- Pivot for one end of a hand lever on a cast aluminium housing. The lever swings 45° and must stay free.
- Datum: outer face of the housing's wall. The wall is 3.4 mm thick, with a 4 mm hole countersunk at 90° to 5.5 mm.
- Lever: a steel cheek 1.5 mm thick, lying 1.5 to 3.0 mm outside the wall, with a 5.7 mm eye.
- Inside the wall only 0.9 mm is free before an insert and its earth plates.
- Worst load: 320 N across the pivot, at the middle of the cheek.
- The hole must not let water jets in. It is never serviced.
- 200,000 a year, for use at −25 to +100 °C among oil and coolant.

A plain rivet would nip the lever when it is set. This one has a shoulder: the 5.5 mm journal ends in a cone that seats in the countersink, so setting the tail pulls on the wall only. The journal is 3.16 mm long, which leaves the cheek 0.2 mm of end play under the head.

The weakest section is the 4 mm shank below the cone, 2.96 mm from the load. It sees 320 × 2.96 / 6.28 = 151 MPa, which cold-headed C10C carries.

The head is 8.5 mm across and 1.5 mm thick, well over the 5.7 mm eye. The tail is spread to 5.5 mm but is only 0.7 mm high, so it clears the earth plates by 0.2 mm. The rivet goes in wet with sealant to close the hole. At 200,000 a year it is headed from wire in two blows and zinc plated.

CAD program (build123d, mm):

```python
"""Pivot rivet."""

from math import radians, tan
from build123d import *

LENGTH = 60
DRAFT_OUT = 1.2
OPENING = (52.4, 35.4, 2.5)
PIVOT_Z, PIVOT_HOLE_D = 20, 4
LEVER_W = 65.2
JOURNAL_D, RIVET_HEAD_D, RIVET_HEAD_H, PLAY = 5.5, 8.5, 1.5, 0.2
TAIL_D = 5.5
TAIL_H = 0.7
WALL_X = LENGTH / 2 - (PIVOT_Z - JOURNAL_D / 2) * tan(radians(DRAFT_OUT))
GRIP = WALL_X - OPENING[0] / 2
JOURNAL_L = LEVER_W / 2 + PLAY - WALL_X


def outline(*corners):
    """A face through corners (x, y) or (x, y, radius)."""
    with BuildSketch() as face:
        Polygon(*[c[:2] for c in corners], align=None)
        for x, y, radius in (c for c in corners if len(c) == 3):
            fillet(face.vertices().sort_by_distance((x, y, 0))[0], radius)
    return face.sketch if face.face().normal_at().Z > 0 else Sketch([-face.face()])


def turned(*corners):
    """A solid of revolution about z through corners (r, z) or (r, z, radius)."""
    with BuildPart() as body:
        with BuildSketch(Plane.XZ):
            add(outline(*corners))
        revolve(axis=Axis.Z)
    return body.part


def rivet_profile(shank_d, *tail):
    """Shoulder rivet, from the shoulder that bears on the base."""
    top = JOURNAL_L + RIVET_HEAD_H
    return [(0, tail[0][1]), *tail, (shank_d / 2, (shank_d - JOURNAL_D) / 2), (JOURNAL_D / 2, 0), (JOURNAL_D / 2, JOURNAL_L), (RIVET_HEAD_D / 2, JOURNAL_L, 0.3), (RIVET_HEAD_D / 2, top, 0.6), (0, top)]


result = turned(*rivet_profile(PIVOT_HOLE_D, (TAIL_D / 2, -GRIP - TAIL_H, 0.4), (TAIL_D / 2, -GRIP), (PIVOT_HOLE_D / 2, -GRIP)))
```
